We need the hand lever of a six-hole paper punch. Measure from its pivot axis with the lever level: y to the rear, z up, x from the middle.

A 5 mm rod carries it at both ends, outside uprights whose outer faces are at x ±91.5, with a 1.6 mm spacer on each side. A 6 mm round bar, 189 mm long, is welded to it at y 7.8, z 0.3 and pushes six pins. At worst these press up with 1,100 N in all, taken as 183 N each, at x ±9.5, ±28.5 and ±47.5. The hand pushes down with up to 200 N, 48 mm behind the pivot.

The uprights stop it upward under its front edge, at y −9.5, z −1.7, and downward under its top, at z 5.8, y 21 to 31. Users line up the edges of centred pages 127, 148 and 170 mm long against its front. It is handled all day indoors. Volume: 200,000 a year.

The bar can't carry the pins by itself. Held at the ends it would bend with 550 × 94.3 − 183 × 85.5 = 36 Nm, which is 1,700 MPa in 6 mm round. The lever therefore has to be a stiff shell that holds the bar along its length.

I draw it from 1.5 mm S355 sheet, 190 mm long, and powder coat it. A rib sunk 2.5 mm puts its underside at z 3.3, on top of the bar, with 160 mm of straight length. Its sloping walls suit drawing. The end flanges have 5.3 mm holes for the rod and 6.2 mm holes for the bar.

The front skirt is 9 mm deep and flares 20 degrees down to the upper stop. Slits 0.8 mm wide part it from the end flanges and end round on the crest. Those ends are the most stressed spots and need a test. Page ticks, with one at the centre, are coined 0.2 mm deep into the skirt. The rear corners are rounded to 6 mm for the hand.

The model, in FreeCAD:

```python
"""Lever."""

import FreeCAD as App
import Part
from FreeCAD import Vector
from math import cos, radians, tan

LEVER_L, LEVER_T, LEVER_REAR, LEVER_FRONT, LEVER_TOP = 190, 1.5, 54, -6.2, 7.3
CORNER_R, CREST_R, EDGE_R = 6, 4, 3
CREST_R = 4
SKIRT_H, SKIRT_FLARE, SLIT_W, SLIT_END = 9, 20, 0.8, -5.2
RIM_H, EYE_R = 6, 5.5
RIB_L, RIB_W, RIB_Y, RIB_DEPTH, RIB_SLOPE = 169.5, 9.5, 8, 2.5, 58
PAGE_TICKS = [0, *[side * page / 2 for page in (127, 148, 170) for side in (-1, 1)]]
TICK_W, TICK_L, TICK_DEPTH = 0.6, 4.5, 0.2
BAR_D = 6
BAR_Y = 7.8
BAR_PLAY = 0.2
BAR_Z = LEVER_TOP - RIB_DEPTH - LEVER_T - BAR_D / 2
PIVOT_D = 5
PIVOT_PLAY = 0.3


def skirt_y(z, inset=0):
    """Where the skirt's face lies at height z of the lever, inset from its outside."""
    return LEVER_FRONT - (LEVER_TOP - z) * tan(radians(SKIRT_FLARE)) + inset / cos(radians(SKIRT_FLARE))


def side_prism(points, corners, radius):
    """The side profile through (y, z) points, drawn along X and rounded at the given corners."""
    wire = Part.makePolygon([Vector(-LEVER_L, y, z) for y, z in points])
    prism = Part.Face(wire).extrude(Vector(2 * LEVER_L, 0, 0))
    edges = [e for e in prism.Edges
             if any(e.CenterOfMass.isEqual(Vector(0, y, z), 1e-3) for y, z in corners)]
    return prism.makeFillet(radius, edges)


def rib_form(floor, spread):
    """The rib's recess, widening upwards from its floor."""
    up = Vector(0, 0, 1)
    reach = (RIB_L - RIB_W) / 2
    r_low = (RIB_W + spread) / 2
    r_top = r_low + RIB_DEPTH * tan(radians(90 - RIB_SLOPE))
    section = [(-r_low, 0), (r_low, 0), (r_top, RIB_DEPTH), (-r_top, RIB_DEPTH), (-r_low, 0)]
    wire = Part.makePolygon([Vector(-reach, RIB_Y + y, floor + z) for y, z in section])
    middle = Part.Face(wire).extrude(Vector(2 * reach, 0, 0))
    ends = []
    for side in (-1, 1):
        center = Vector(side * reach, RIB_Y, floor)
        end = Part.makeCone(r_low, r_top, RIB_DEPTH, center, up, 180)
        ends.append(end.rotated(center, up, -90 * side))
    return middle.multiFuse(ends).removeSplitter()


def lever_form(inset):
    """The solid under the lever's outer face (inset 0) or its inner face (inset LEVER_T)."""
    top, low, rear = LEVER_TOP - inset, -2 * EYE_R - inset, LEVER_REAR - inset
    spread = 2 * inset * tan(radians(RIB_SLOPE / 2))
    side = side_prism(
        [(skirt_y(low, inset), low), (2 * rear, low), (2 * rear, top),
         (skirt_y(top, inset), top), (skirt_y(low, inset), low)],
        [(skirt_y(top, inset), top)],
        CREST_R - inset,
    )
    rib = rib_form(top - RIB_DEPTH, spread)

    length = LEVER_L - 2 * inset
    form = Part.makeBox(length, 2 * rear, top - low, Vector(-length / 2, -rear, low))
    corners = [e for e in form.Edges
               if e.CenterOfMass.y > rear - 1e-3 and abs(e.CenterOfMass.x) > 1]
    form = form.makeFillet(CORNER_R - inset, corners)
    # Top edges along both ends and the rear
    rim_edges = [e for e in form.Edges
                 if e.CenterOfMass.z > top - 1e-3 and e.CenterOfMass.y > -rear + 1e-3]
    form = form.makeFillet(EDGE_R - inset, rim_edges)
    form = form.common(side).cut(rib)

    top_face = max(form.Faces, key=lambda f: f.CenterOfMass.z)
    rib_mouth = min(top_face.Wires, key=lambda w: w.Length).Edges
    form = form.makeFillet(EDGE_R - inset, rib_mouth)
    rib_floor = min(form.Faces, key=lambda f: abs(f.CenterOfMass.z - (top - RIB_DEPTH)))
    return form.makeFillet(EDGE_R - LEVER_T + inset, rib_floor.Edges)


def lever_ticks():
    """Page-edge ticks, coined up from the skirt's lower edge."""
    hem = LEVER_TOP - SKIRT_H
    ticks = []
    for x in PAGE_TICKS:
        tick = Part.makeBox(TICK_W, 2 * TICK_DEPTH, 2 * TICK_L,
                            Vector(x - TICK_W / 2, -TICK_DEPTH, -TICK_L))
        tick.rotate(Vector(0, 0, 0), Vector(1, 0, 0), -SKIRT_FLARE)
        tick.translate(Vector(0, skirt_y(hem), hem))
        ticks.append(tick)
    return ticks


hem, rim = LEVER_TOP - SKIRT_H, LEVER_TOP - RIM_H
outer, inner, ticks = lever_form(0), lever_form(LEVER_T), lever_ticks()
side = side_prism(
    [(skirt_y(hem, -1), hem), (skirt_y(hem, EDGE_R), hem), (-EYE_R / 2, -EYE_R), (EYE_R, -EYE_R),
     (LEVER_REAR - CORNER_R, rim), (LEVER_REAR, rim), (LEVER_REAR, LEVER_TOP),
     (skirt_y(hem, -1), LEVER_TOP), (skirt_y(hem, -1), hem)],
    [(-EYE_R / 2, -EYE_R), (EYE_R, -EYE_R)],
    EYE_R,
)
pivot_hole = Part.makeCylinder((PIVOT_D + PIVOT_PLAY) / 2, 2 * LEVER_L,
                               Vector(LEVER_L, 0, 0), Vector(-1, 0, 0))
bar_hole = Part.makeCylinder((BAR_D + BAR_PLAY) / 2, 2 * LEVER_L,
                             Vector(LEVER_L, BAR_Y, BAR_Z), Vector(-1, 0, 0))
# Slits part the skirt from the end flanges, and end round on top of the crest
slits = []
for end in (-1, 1):
    x = end * (LEVER_L - 2 * LEVER_T - SLIT_W) / 2
    left, right = x - SLIT_W / 2, x + SLIT_W / 2
    front, back = SLIT_END - SKIRT_H, SLIT_END - SLIT_W / 2
    sides = Part.makePolygon([Vector(left, back, -LEVER_TOP), Vector(left, front, -LEVER_TOP),
                              Vector(right, front, -LEVER_TOP), Vector(right, back, -LEVER_TOP)])
    tip = Part.Arc(Vector(right, back, -LEVER_TOP), Vector(x, SLIT_END, -LEVER_TOP),
                   Vector(left, back, -LEVER_TOP)).toShape()
    slits.append(Part.Face(Part.Wire(sides.Edges + [tip])).extrude(Vector(0, 0, 2 * LEVER_TOP)))

lever = outer.cut(inner).common(side.cut([pivot_hole, bar_hole]))
lever = lever.cut(slits).cut(ticks).removeSplitter()

result = lever
Part.show(result)
```
